This frame fills the gap between a shaker's heating plate and its orbiting carrier. It holds the block's latch and keeps spills out; 2,000 a year. Origin: centre of the plate's underside (115 °C), y to the rear, z up.

- Four knurled spacers, 7 × 25 mm, hang at (±57, ±22); the frame grips them. Carrier top: z −17.
- A 1.5 mm latch slide runs under the plate. Its 18 mm tab leaves at the rear.
- Two springs, 5.5 × 15 mm, push forwards at (±57, −54) with 16 N each.
- A 20 mm wide lever turns on a 3 mm pin at y 66, z −2, pulling rearwards with up to 250 N.
- Block studs reach z −9 at (±57, 0).
- Contact block, 8 × 4 mm: (0, −42).
- Heater and wiring, 92 × 56 mm, in the middle: keep dry.
- The case's kerb, 135 × 65 mm, ends at z −6.5, its surround at −9.5. The frame orbits over both on a 1.5 mm radius.
- The block's skirt leaves 147 mm across and 57 in front. Behind, it leaves y 61 towards the sides and 65 near x ±32, with a notch round the lever that comes in to y 48. There a gap in the skirt, 29 mm wide and up to z 3, lets the lever's bearing and the slide's tab through.

So many small seats in one place ask for a moulding. PBT-GF30 stands the 115 °C plate, conducts little heat and is flame-retardant here.

The frame is a tray with a 2 mm floor and 2 mm walls. Its skirt hangs 1 mm lower than the top of the case's kerb, so drips fall outside the opening. An inner kerb rises to 0.1 mm under the plate and keeps liquid from the heater. The slots under the springs drain the tray.

The studs need holes in the floor, so each gets a closed cup that ends 1 mm below its tip. Posts of 10 mm surround the spacers, and the top 2.8 mm of each bore is meant to grip the knurl. As drawn it can't: it is 7.0 mm wide, and so are the spacers. Make this seat 6.9 mm before the mould is cut. Pads round the posts carry the slide with 0.2 mm of play.

Two ears, 20.8 mm apart, hold the lever's pin in tight 2.95 mm holes. At 2.5 mm thick, they bear 250 / (2 × 2.5 × 3) = 17 MPa. The contact block sits in a shallow pocket.

The part in CadQuery (millimetres):

```python
"""Plate frame. x and y are the brief's; z counts from 130 mm below the plate's underside."""

import math
import cadquery as cq


def four(x, y, about=(0, 0)):
    return [(about[0] + i * x, about[1] + j * y) for j in (-1, 1) for i in (-1, 1)]


CARRIER_Z = 113
POSTS = four(57, 22)
POST_D = 10
SPACER = (4.3, 7, 25)
DRIP_Z, DRIP_OUT, FRAME_FLOOR, FRAME_Z, THIN = 122.5, 3.1, 127.5, 132, 2
PLATE_T = 4
PLATE_Z = 134
UNDER_Z = PLATE_Z - PLATE_T
HEATER = (92, 56, 0.3)
HEATER_R = 3
STUDS = [(-57, 0), (57, 0)]
STUD_L = 13
LEAD_CONE = 16
CUP_Z = PLATE_Z - STUD_L - 1
LATCH_T = 1.5
SPRING_D = 5.5
SPRING_L = 15
SPRING_Y = -54
PIVOT, PIVOT_PIN, PIVOT_HOLE, EAR_T, EAR_GAP = (66, 128), (3, 26), 2.95, 2.5, 20.8
CODE = (20, 8, 0.8)
CODE_Y = -42
CONTACTS = (8, 4, 5)
POCKET_PLAY = 0.2
BLOCK_W, BLOCK_FRONT, BLOCK_REAR, BLOCK_R = 140, -53.5, 57, 11
NOTCH_MOUTH, NOTCH_FLOOR = (32, 61), (20, 44)


def frustum(low, high):
    return cq.Solid.makeLoft([low, high], True)


def rounded(size, r, at):
    outline = cq.Workplane("XY", origin=at).rect(*size).val()
    return outline.fillet2D(r, outline.Vertices())


def rod(d, at, start, end):
    return cq.Solid.makeCylinder(d / 2, abs(end - start), cq.Vector(*at, min(start, end)))


def peg(d, at, root, tip, draft=1):
    """An upright round boss, or a core pin, d across at its tip."""
    wide = d / 2 + abs(tip - root) * math.tan(math.radians(draft))
    return cq.Solid.makeCone(wide, d / 2, abs(tip - root), cq.Vector(*at, root), cq.Vector(0, 0, tip - root))


def rib(size, at, root, tip, draft=0.6, r=0.3):
    """An upright rib or pad with this size at its tip."""
    more = abs(tip - root) * math.tan(math.radians(draft))
    return frustum(rounded([s + 2 * more for s in size], r + more, (*at, root)), rounded(size, r, (*at, tip)))


def block_plan(grow, z):
    """The block's top seen from above, with the notch for the lever, grown all round."""
    half = [(BLOCK_W / 2, BLOCK_FRONT), (BLOCK_W / 2, BLOCK_REAR), NOTCH_MOUTH, NOTCH_FLOOR]
    points = [*half, *[(-x, y) for x, y in half[::-1]]]
    plan = cq.Wire.makePolygon([cq.Vector(x, y, 0) for x, y in points], close=True)
    for x, r in ((BLOCK_W / 2, BLOCK_R), (NOTCH_FLOOR[0], 9), (NOTCH_MOUTH[0], 5)):
        plan = plan.fillet2D(r, [v for v in plan.Vertices() if math.isclose(abs(v.X), x)])
    if grow:
        plan = plan.offset2D(grow, "arc")[0]
    return plan.translate(cq.Vector(0, 0, z))


def block_band(grow_low, low, grow_high, high):
    return frustum(block_plan(grow_low, low), block_plan(grow_high, high))


def frame_openings():
    """The middle, the cups for the studs, and the springs' slots, through which the frame drains onto the case."""
    under = FRAME_FLOOR - THIN - 0.5
    slots = [rib((SPRING_D + 1.5, SPRING_L + 1), (x, SPRING_Y + (SPRING_L + 1) / 2), FRAME_Z + 1, under) for x, _ in STUDS]
    return [
        rib([s + 1.4 for s in HEATER[:2]], (0, 0), UNDER_Z + 1, under, 1, HEATER_R),
        *[peg(5, p, FRAME_FLOOR + 0.5, CUP_Z, LEAD_CONE) for p in STUDS],
        *slots,
    ]


def spacer_holes():
    """Drafted, but for the seat that is to grip."""
    holes = []
    for p in POSTS:
        holes.append(peg(SPACER[1], p, CARRIER_Z - 0.5, FRAME_FLOOR - THIN, 0.6))
        holes.append(rod(SPACER[1], p, FRAME_FLOOR - THIN, UNDER_Z))
    return holes


def frame_moulding():
    """Drip tray, latch guide and the bearing of the lever in one."""
    inner, ear_y = DRIP_OUT - THIN, (NOTCH_FLOOR[1] + DRIP_OUT - 1, PIVOT[0] + 4)
    frame = (
        cq.Workplane(obj=block_band(DRIP_OUT, DRIP_Z, DRIP_OUT - 0.2, FRAME_Z))
        .cut(block_band(inner - 0.2, FRAME_FLOOR, inner, FRAME_Z))
        .cut(block_band(inner, DRIP_Z, inner - 0.1, FRAME_FLOOR - THIN))
        .cut(rib((EAR_GAP, 6), (0, NOTCH_FLOOR[1] + 2), FRAME_Z + 1, FRAME_FLOOR))  # the slide's way out
    )
    for s in (-1, 1):
        frame = frame.union(rib((EAR_T, ear_y[1] - ear_y[0]), (s * (EAR_GAP + EAR_T) / 2, sum(ear_y) / 2), DRIP_Z, FRAME_Z, r=1))
    frame = frame.union(rib([s + 4.6 for s in HEATER[:2]], (0, 0), FRAME_FLOOR - 1, UNDER_Z - 0.1, 1, HEATER_R + 1.6))  # kerb round the heater
    for p in POSTS:
        frame = frame.union(peg(POST_D, p, FRAME_FLOOR - 1, CARRIER_Z, 0.6))
        frame = frame.union(peg(POST_D + 1, p, FRAME_FLOOR - 1, UNDER_Z - LATCH_T - 0.2))
    for p in STUDS:
        frame = frame.union(peg(7.2, p, FRAME_FLOOR - 1, CUP_Z - 1.5, LEAD_CONE))  # a closed cup under each stud
    for x, _ in STUDS:
        frame = frame.union(rib((6, 2), (x, SPRING_Y - 0.8), FRAME_FLOOR - 1, FRAME_Z))  # spring seats
    frame = frame.cut(rib([s + POCKET_PLAY for s in CONTACTS[:2]], (0, CODE_Y), FRAME_FLOOR + 1, FRAME_FLOOR - CODE[2]))
    frame = frame.cut(rib((4, 6), (0, -HEATER[1] / 2), UNDER_Z + 1, FRAME_FLOOR + 0.8))  # the contacts' wires are sealed into this notch
    for opening in frame_openings() + spacer_holes():
        frame = frame.cut(opening)
    return frame


pivot_hole = (
    cq.Workplane("YZ", origin=(0, *PIVOT))
    .circle(PIVOT_HOLE / 2)
    .extrude((PIVOT_PIN[1] + 2) / 2, both=True)
)

result = frame_moulding().cut(pivot_hole)
```
